Halfway along a gantry beam, a long, thin cover strip over two ball screws needs one support. The support stands in a channel 61 mm wide, whose floor is 60 mm from the strip's inner face, and the two screws' end bearings leave 46 mm free along the beam. From 46 to 58 mm above the floor there is less: the carriages that the screws drive run under the strip, and each comes within 13 mm of the beam's middle when it touches its end buffer, which leaves 26 mm. Their guide blocks, from 33 to 46 mm above the floor and more than 22 mm from the channel's centre line, leave 30 mm. From the channel's centre line, two M5 × 12 screws come through the floor at ±13 mm, with 4.5 mm of floor under their heads, and two M4 × 8 screws hold the 2 mm strip at ±20 mm. It bears only the strip and an occasional hand; 240 a year.

This is a spacer with threads at both ends. Its height is fixed at 60 mm, and the rest follows from the screws. A plain block of 6061-T6, milled and anodised, is simpler than a folded bracket, which would need nuts.

It is 54 mm wide, which leaves 3.5 mm to each channel wall and 5 mm of metal outside the M4 threads. Along the beam it is 14 mm thick. That gives 4.5 mm beside each M5 thread and 16 mm of free space to either end bearing. A carriage that touches its buffer is still 13 − 7 = 6 mm away, so the block can't grow much thicker.

The M5 screws enter by 12 − 4.5 = 7.5 mm and the M4 screws by 8 − 2 = 6 mm, both one and a half diameters. The threads run two pitches deeper, so no screw bottoms before it clamps.

The model, in OpenSCAD:

```openscad
// Cover block. The origin is its middle, 30 above the channel's floor; x runs across the channel, y toward the strip, z along the beam.

$fn = 96;

BACK = [-90, 0, 0];
FRONT = [90, 0, 0];

AXIS_H = 30;
BED_T = 10;
BED = -AXIS_H - BED_T;
STRIP_T = 2;

// Tapped hole along +z: two pitches past the screw's tip and drilled two more.
module tapped(d, pitch, length) {
    cylinder(d = d, h = length + 2 * pitch);
    cylinder(d = d - pitch, h = length + 4 * pitch);
}

module strip_screws() {
    for (x = [-20, 20])
        translate([x, AXIS_H + STRIP_T, 0])
            rotate(FRONT)
                tapped(d = 4, pitch = 0.7, length = 8);
}

module middle_screws() {
    for (x = [-13, 13])
        translate([x, BED + 5.5, 0])
            rotate(BACK)
                tapped(d = 5, pitch = 0.8, length = 12);
}

difference() {
    cube([2 * 27, 2 * AXIS_H, 2 * 7], center = true);
    strip_screws();
    middle_screws();
}
```
